- Lower half of a generator case that turns round a fixed shaft, up to 720 rpm, outdoors. 2,000 a year.
- Datum: the seam with the upper half; depths downward.
- Upper half: 220 across, spigot 198.97 × 7. Eight M4 screws on a 209 circle, a 3 mm dowel on 210, an O-ring 199 × 1.5.
- Bearing 72 × 17, from 26 to 43 deep, pushed in from below against a stop at its outer ring. In a storm it takes 10.6 kN from the side, which passes on to the upper half.
- Magnet disc 180 × 6, seated 21.25 deep, held by six M4 screws on an 87 circle and pulled upward with 1.5 kN.
- Fixed winding inside: 190 across, to 6 deep.
- Bearing cap from below: 118 across, seated 41 deep, pilot bore 84 × 2, four M5 screws on a 98 circle, an O-ring 72 × 1.5.

Here a shallow bowl has to hold a bearing, a magnet disc and a spigot on one axis. I cast it in A356 in a permanent mould, boss upward, and turn it all over. At this volume the die pays, and milling from a 220 mm block would waste most of it.

The metal goes where the loads are: a 118 mm boss round the bearing and a rim 21 mm high for the screws. A shallow cone joins them, about 3.6 mm thick at its thinnest.

The bearing seat is 71.98 mm, a press fit, and ends at a 63 mm shoulder. Aluminium grows more than steel, and some 30 degrees of warming undo the 0.02 mm of press, so the ring goes in with retaining compound, lest it creep. The magnet disc lies in a recess 180.6 mm wide and 2.5 deep, which centres it. The socket for the spigot is 199 mm, so it has 0.03 mm of play and carries the storm load with little tilt. It is 7.5 mm deep, so the rims meet before the spigot touches bottom. With the joints closed, both O-ring grooves are 1.15 mm high and squeeze the cord by 23%.

The part in build123d (millimetres):

```python
"""Lower case. The seam, from which the brief counts depths downward, lies at z = 97; z counts upward."""

import math
from collections import namedtuple
from build123d import *

BoltCircle = namedtuple("BoltCircle", "radius count first d length")  # first: the angle of the first bolt; d and length are the bolt's
CASE_D, BOSS_D = 220, 118
CASE_Z = 56
RIM_Z = 76
SEAM_Z = 97
LOWER_CONE_H = 10
BOSS_FILLET = 8
RIM_ROUND = 1
CASE_BORE, SPIGOT_D, SPIGOT_H = 193, 199, 7  # turned in matched pairs: it lines up the two bearings, and carries 11 kN in a storm
CORD_GROOVE_W = 2
CORD_GROOVE_H = 1.15
CASE_SCREWS = BoltCircle(radius=104.5, count=8, first=0, d=4, length=25)  # sunk in from above and set in sealant
CASE_TAP_L = 11
DOWEL = BoltCircle(radius=105, count=1, first=11, d=3, length=16)
CAP_SCREWS = BoltCircle(radius=49, count=4, first=-96, d=5, length=16)
CAP_TAP_L = 12
CAP_PILOT_D = 84
CAP_PILOT_GAP = 0.3  # under the end of the case's pilot, so that the cap seats on the wide face round its screws
BEARING_D = 72
BEARING_W = 17
LOWER_BEARING_Z = 54
SHOULDER_D = 63
SEAT_PRESS = 0.02
DOWEL_PRESS = 0.01
PILOT_PLAY = 0.1
TOOL_R = 0.4  # in the inside corners of turned faces
SHAFT_THREAD = 30
GLAND_THREAD = 16
STATOR_T = 12
AIR_GAP = 1.25
MAGNET_T = 8
DISC_D = 180
DISC_T = 6
DISC_SCREWS = BoltCircle(radius=43.5, count=6, first=9, d=4, length=16)
DISC_PLAY, DISC_SUNK, DISC_TAP_L = 0.6, 2.5, 11  # each disc is centred in a turned recess
PITCH = {4: 0.7, 5: 0.8, 6: 1, 8: 1.25, GLAND_THREAD: 1.5, SHAFT_THREAD: 1.5}
TAP_DRILL = {4: 3.3, 5: 4.2, 6: 5, 8: 6.8}
DRILL_POINT = 0.3  # of the diameter, at 118 degrees
FLOOR = STATOR_T / 2 + AIR_GAP + MAGNET_T + DISC_T  # from the seam to each disc's seat
COLLAR_Z = LOWER_BEARING_Z + BEARING_W
DISC_RECESS_D = DISC_D + DISC_PLAY
RECESS_Z = SEAM_Z - SPIGOT_H - 0.5
CAP_GROOVE_D = BEARING_D + 2 * CORD_GROOVE_W
CAP_PILOT_Z = LOWER_BEARING_Z + CAP_PILOT_GAP
DOWEL_IN = DOWEL.length / 2 + 1  # depth of its hole in each half
HANGING = (Align.CENTER, Align.CENTER, Align.MAX)


def polar(radius, angle, z=0):
    return Vector(radius * math.cos(math.radians(angle)), radius * math.sin(math.radians(angle)), z)


def circle_of(pattern, z=0, flip=False):
    """The places on a bolt circle, looking up, or down if flipped."""
    return [Pos(polar(pattern.radius, pattern.first + 360 * k / pattern.count, z)) * Rot(180 * flip, 0, 0) for k in range(pattern.count)]


def half_section(*corners):
    """The half section of a round piece, from corners (diameter, z) or (diameter, z, radius)."""
    with BuildSketch(Plane.XZ, mode=Mode.PRIVATE) as section:
        Polygon(*[(d / 2, z) for d, z, *_ in corners], align=None)
        for d, z, *radius in corners:
            if radius:
                fillet(section.vertices().sort_by_distance((d / 2, z, 0))[0], radius[0])
    return section.sketch


def drilled(d, depth):
    """The half section of a blind hole from z = 0 down, with the drill's point."""
    return half_section((0, 0), (d, 0), (d, -depth), (0, -depth - DRILL_POINT * d))


def core_depth(d, depth):
    return depth + 3 * PITCH[d]


def blind_hole(d, depth, tapped=False):
    with BuildPart(mode=Mode.PRIVATE) as hole:
        Cylinder(d / 2, depth, align=HANGING)
        revolve(drilled(TAP_DRILL[d], core_depth(d, depth)) if tapped else drilled(d, depth), Axis.Z)
    return hole.part


def tapped_hole(d, depth):
    return blind_hole(d, depth, tapped=True)


seat, floor_z = BEARING_D - SEAT_PRESS, SEAM_Z - FLOOR  # seat N7
groove_d, groove_z = SPIGOT_D + 2 * CORD_GROOVE_W, SEAM_Z - CORD_GROOVE_H
with BuildPart() as case:
    revolve(half_section(
        (CAP_GROOVE_D, CAP_PILOT_Z), (CAP_PILOT_D - PILOT_PLAY, CAP_PILOT_Z, 0.3), (CAP_PILOT_D - PILOT_PLAY, CASE_Z, TOOL_R),
        (BOSS_D, CASE_Z, 0.5), (BOSS_D, RIM_Z - LOWER_CONE_H, BOSS_FILLET), (CASE_D, RIM_Z, RIM_ROUND), (CASE_D, SEAM_Z, 0.5),
        (groove_d, SEAM_Z), (groove_d, groove_z, TOOL_R), (SPIGOT_D, groove_z, 0.3),  # the inside
        (SPIGOT_D, RECESS_Z, TOOL_R), (CASE_BORE, RECESS_Z, 0.3),
        (CASE_BORE, floor_z + DISC_SUNK, 4), (DISC_RECESS_D, floor_z + DISC_SUNK, 0.3), (DISC_RECESS_D, floor_z, TOOL_R), (SHOULDER_D, floor_z, 0.5),
        (SHOULDER_D, COLLAR_Z), (seat, COLLAR_Z, TOOL_R), (seat, LOWER_BEARING_Z + CORD_GROOVE_H, 0.3),
        (CAP_GROOVE_D, LOWER_BEARING_Z + CORD_GROOVE_H, TOOL_R)), Axis.Z)
    with Locations(*circle_of(CASE_SCREWS, SEAM_Z)):
        add(tapped_hole(CASE_SCREWS.d, CASE_TAP_L), mode=Mode.SUBTRACT)
    with Locations(*circle_of(DOWEL, SEAM_Z)):
        add(blind_hole(DOWEL.d - DOWEL_PRESS, DOWEL_IN), mode=Mode.SUBTRACT)
    with Locations(*circle_of(DISC_SCREWS, floor_z)):
        add(tapped_hole(DISC_SCREWS.d, DISC_TAP_L), mode=Mode.SUBTRACT)
    with Locations(*circle_of(CAP_SCREWS, CASE_Z, flip=True)):
        add(tapped_hole(CAP_SCREWS.d, CAP_TAP_L), mode=Mode.SUBTRACT)

result = case.part
```
